- Turns a hollow shaft by air at 6 bar, in either direction.
- Chamber: 84 mm bore, 70 mm between end plates, its axis 3 mm off the shaft's. Fits can bring rotor and bore up to 0.075 mm closer.
- Shaft: a 40.97 mm seat with two opposite keys, 6 mm wide, standing 1.5 mm above it. A 44 mm collar and a 44 mm spacer clamp the rotor's ends.
- Six vanes, each 4 mm thick, 13.85 high and 69.8 long, slide outward to follow the bore.
- End-plate grooves feed air under the vanes at radii of 24.5 to 28.5 mm.
- Speed: 4,500 rpm at work, up to 8,800 empty. Torque: 10 N m at worst, when jammed.
- Oiled air, some moisture. Balance matters.
- Yearly need: 25.

Leakage is the enemy here, so the diameter follows from the gap. The bore comes to 39 mm from the shaft's axis at its closest. A rotor of 77.84 mm leaves 0.08 mm there, just more than the fits can stray. Its length of 69.86 mm leaves 0.07 mm at each end.

The slots are 4.1 mm wide, with their floors at a radius of 24.5 mm, level with the inner edge of the air grooves. Each slot is 14.4 mm deep, so a vane sinks in completely. At full stroke, about 6 mm out, it still has 7.8 mm of guidance.

Only 4 mm of steel remains between slot floor and bore. The two keyways therefore lie midway between slots, and opposite each other for balance. They share the 10 N m: about 245 N each at the 20.5 mm seat radius. That thin wall calls for 42CrMo4. The blank is turned, slotted and broached, then ground on bore, outside and ends.

CAD program (CadQuery, mm):

```python
"""Rotor."""

import cadquery as cq

ROOM_L = 70
BORE_D = 84
BORE_OFFSET = 3
ROTOR_PLAY, ROTOR_GAP = 0.14, 0.08  # at both ends together; at the seal line, where seats, dowels and fits stray by 0.075 at most
ROTOR_D, ROTOR_L, ROTOR_BORE = BORE_D - 2 * (BORE_OFFSET + ROTOR_GAP), ROOM_L - ROTOR_PLAY, 41
VANES = 6
SLOT_W, SLOT_FLOOR = 4.1, 24.5
KEY_W = 6
KEY_RISE = 1.7
VANE_ANGLES = [(k + 0.5) * 360 / VANES for k in range(VANES)]


def keyways(bore):
    """The section of a hub's two opposite keyways, along x."""
    return cq.Workplane("XY").rect(bore + 2 * KEY_RISE, KEY_W)


slots = (
    cq.Workplane("XY")
    .polarArray(SLOT_FLOOR + ROTOR_D / 4, VANE_ANGLES[0], 360, VANES)
    .rect(ROTOR_D / 2, SLOT_W)
    .extrude(ROOM_L / 2, both=True)
)

rotor = (
    cq.Workplane("XY", origin=(0, 0, -ROTOR_L / 2))
    .circle(ROTOR_D / 2)
    .circle(ROTOR_BORE / 2)
    .extrude(ROTOR_L)
    .edges("%CIRCLE")
    .edges(cq.selectors.RadiusNthSelector(0))
    .chamfer(0.3)
    .cut(slots)
    .cut(keyways(ROTOR_BORE).extrude(ROOM_L / 2, both=True))
)

result = rotor
```
